In the arrester of a small launcher, an 18 mm hard-anodised aluminium plunger shoots through a friction brake at up to 18 m/s. This part is the fixed lower half of that brake. Positions are from the plunger's axis. A loose shoe above is drawn down by two M6 bolts, 21 mm either side, with springs under this part pulling 525 N each. Together the halves should drag with 750 N in both directions. The part is fixed to the face of a cross plate square to the plunger, which has M6 threads 12 mm either side and 17 mm below the axis. Shock cords run alongside, their surfaces 31 mm from the axis. It works dry, in dust, and must not pick up metal. Yearly need: 60.

Phenolic laminate rubs dry on anodised aluminium without seizing and doesn't melt when a shot heats it. It is sawn to 40 x 56 x 24 mm, then grooved and drilled in a jig, which suits so simple a block.

The groove has the plunger's own 9 mm radius. Over 40 mm of length the springs' 1,050 N press at 1,050 / (40 × 18) = 1.5 MPa. Once bedded in, a half-round groove also grips with its flanks, which raises the drag 1.27 times over that of a flat face. To reach 750 N on two faces the friction coefficient must be 750 / (2,100 × 1.27) = 0.28, which has to be tested.

The top face lies 1 mm below the axis, so the halves don't meet and the springs keep pressing as the grooves wear. The 56 mm width leaves 3 mm to each cord. The fixing holes run the whole length of the block, and the drag of the stopping stroke pushes it against the plate, not off its screws.

The part in FreeCAD (millimetres):

```python
"""Brake block."""

import FreeCAD as App
import Part
from FreeCAD import Vector

LEFT, RIGHT = -1, 1
SIDES = (LEFT, RIGHT)
CLEAR = {2.2: 2.5, 2.5: 2.9, 3: 3.4, 4: 4.5, 5: 5.5, 6: 6.6, 8: 9, 12: 13}  # clearance holes
PLUNGER_D = 18
BRAKE = (40, 56, 24)
BRAKE_GAP = 2
BRAKE_BOLT_X = 21
BRAKE_SCREW_AT = (12, -17)


def brake_half(height):
    """It lies under the plunger, whose axis is x."""
    length, width = BRAKE[:2]
    bottom = -BRAKE_GAP / 2 - height
    block = Part.makeBox(length, width, height, Vector(-length / 2, -width / 2, bottom))
    cuts = [Part.makeCylinder(PLUNGER_D / 2, length, Vector(-length / 2, 0, 0), Vector(1, 0, 0))]
    for side in SIDES:
        cuts.append(Part.makeCylinder(CLEAR[6] / 2, height + 2, Vector(0, side * BRAKE_BOLT_X, bottom - 1)))
    return block.cut(cuts)


part = brake_half(BRAKE[2])
for side in SIDES:
    start = Vector(-BRAKE[0] / 2, side * BRAKE_SCREW_AT[0], BRAKE_SCREW_AT[1])
    part = part.cut(Part.makeCylinder(CLEAR[6] / 2, BRAKE[0], start, Vector(1, 0, 0)))

result = part.removeSplitter()
Part.show(result)
```
